Design the bracket that joins a drone's removable leg to its frame. The frame offers an upright milled face, 54 mm wide, reaching from its rim to 36 mm below. Four M3 threads lie 21.5 mm either side of the middle, 5 and 19 mm below the rim. The leg's axis crosses this face 4 mm below the rim and runs down and outward, 25 degrees from vertical. The leg ends in a 21.92 mm nose, 22 mm long, with a 3.4 mm slot across its tip, 5 mm deep, that runs fore and aft and must stop it from turning. A shoulder stands at the nose's foot, 55 mm down the axis, and a nut with an M28 x 1.5 thread pulls it home.

In a hard landing 265 N push up on the skid, 125 mm outboard of the face and up to 163 mm fore or aft. Wet fields; 40,000 a year.

A flat flange that runs into a slanted barrel is awkward to mill from solid, but easy to cast along the barrel. I die-cast it in A380 and machine only what must fit.

The flange is 54 x 33 mm and 3 mm thick. The landing load turns it about its top edge with 265 N x 125 mm = 33 N m, and the lower two screws take most of that, about 820 N each. The 163 mm offset adds some 500 N of shear to every screw; M3 stainless bears both.

The barrel is 33.4 mm across at its top. A lathe bores it to 22 mm for the leg's nose and cuts the M28 x 1.5 thread outside, with a relief of 25.8 mm behind it. That relief is the weakest ring: about 48 N m on 795 mm³ gives 60 MPa. Above the bore the cast core hollows the barrel to save weight.

A 3 mm hole crosses the barrel 19 mm from the mouth. A spring pin in it engages the leg's slot.

The model, in FreeCAD:

```python
"""Leg socket. Flange and slanted barrel; the spigot has an M28 x 1.5 thread for the leg's nut.

z runs up the leg's axis, which crosses the frame's face at z = -1, so the flange leans 25 degrees here.
BELLY_Z, RIM_Z, SKID_Z and the heights in LEG_SCREWS are measured upright from the floor; the frame's rim is at 286."""

import math

import FreeCAD as App
import Part
from FreeCAD import Vector

BELLY_Z = 250
RIM_Z = 286
SKID_Y = 189
SKID_Z = 13
SPLAY = 25
LEG_L = 298
LEG_SEAT_Y, LEG_FLANGE, LEG_FLANGE_HALF = 63.5, 3, 27
LEG_SCREWS = [(x, z) for x in (21.5, -21.5) for z in (281, 267)]
SOCKET_END, SOCKET_MOUTH, SOCKET_FLOOR, KEY_Z, PLUG_D, LEG_THREAD = -44, -56, -32, -37, 22, 28
X, Y, Z = Vector(1, 0, 0), Vector(0, 1, 0), Vector(0, 0, 1)

LEG = App.Placement(Vector(0, SKID_Y, SKID_Z), App.Rotation(X, SPLAY)) * App.Placement(Vector(0, 0, LEG_L), App.Rotation())
SOCKET_D, SOCKET_RELIEF = 33.4, 25.8
cast = False


def turned(profile):
    """A (radius, height) outline revolved about the z axis."""
    points = [Vector(r, 0, z) for r, z in profile]
    return Part.Face(Part.makePolygon(points + points[:1])).revolve(Vector(0, 0, 0), Z, 360)


def on_leg(shape):
    """A shape drawn upright from the floor, moved to the leg's frame."""
    return shape.transformed(LEG.inverse().toMatrix())


def block(y0, y1, z0, z1):
    """An upright block across the whole width of the socket."""
    return on_leg(Part.makeBox(80, y1 - y0, z1 - z0, Vector(-40, y0, z0)))


r = LEG_THREAD / 2
spigot = [(r + 0.6, SOCKET_END), (r + 0.35, SOCKET_MOUTH), (0, SOCKET_MOUTH)] if cast else [
    (SOCKET_RELIEF / 2, SOCKET_END), (SOCKET_RELIEF / 2, SOCKET_END - 3), (r, SOCKET_END - 3), (r, SOCKET_MOUTH + 1), (r - 1, SOCKET_MOUTH), (0, SOCKET_MOUTH)]
socket = turned([(0, 10), (SOCKET_D / 2, 10), (SOCKET_D / 2 - 0.95, SOCKET_END), *spigot])
socket = socket.cut(block(LEG_SEAT_Y - 40, LEG_SEAT_Y, 200, 320))
socket = socket.cut(block(LEG_SEAT_Y, LEG_SEAT_Y + 60, RIM_Z, 320))

# the flange narrows by 2 degrees away from the seat
inset = LEG_FLANGE * math.tan(math.radians(2))
flange = Part.makeWedge(-LEG_FLANGE_HALF, LEG_SEAT_Y, BELLY_Z + 3, BELLY_Z + 3 + inset, -LEG_FLANGE_HALF + inset,
                        LEG_FLANGE_HALF, LEG_SEAT_Y + LEG_FLANGE, RIM_Z, RIM_Z - inset, LEG_FLANGE_HALF - inset)
socket = socket.fuse(on_leg(flange)).removeSplitter()

# the core has 1 degree of draft and stops 2 mm short of the seat
core_r, core_h = (PLUG_D - 0.5) / 2, -5 - SOCKET_MOUTH
core = Part.makeCone(core_r, core_r - core_h * math.tan(math.radians(1)), core_h, Vector(0, 0, SOCKET_MOUTH))
socket = socket.cut(core.cut(block(LEG_SEAT_Y - 40, LEG_SEAT_Y + 2, 200, 320)))

if not cast:
    socket = socket.cut(turned([(0, SOCKET_MOUTH), (PLUG_D / 2 + 0.5, SOCKET_MOUTH), (PLUG_D / 2, SOCKET_MOUTH + 0.5), (PLUG_D / 2, SOCKET_FLOOR - 1), (0, SOCKET_FLOOR - 1)]))
    for x, z in LEG_SCREWS:
        socket = socket.cut(on_leg(Part.makeCylinder(3.4 / 2, LEG_FLANGE + 2.3, Vector(x, LEG_SEAT_Y + LEG_FLANGE + 0.3, z), -Y)))
    socket = socket.cut(Part.makeCylinder(3 / 2, SOCKET_D + 2.3, Vector(SOCKET_D / 2 + 0.3, 0, KEY_Z), -X))

result = socket.removeSplitter()
Part.show(result)
```
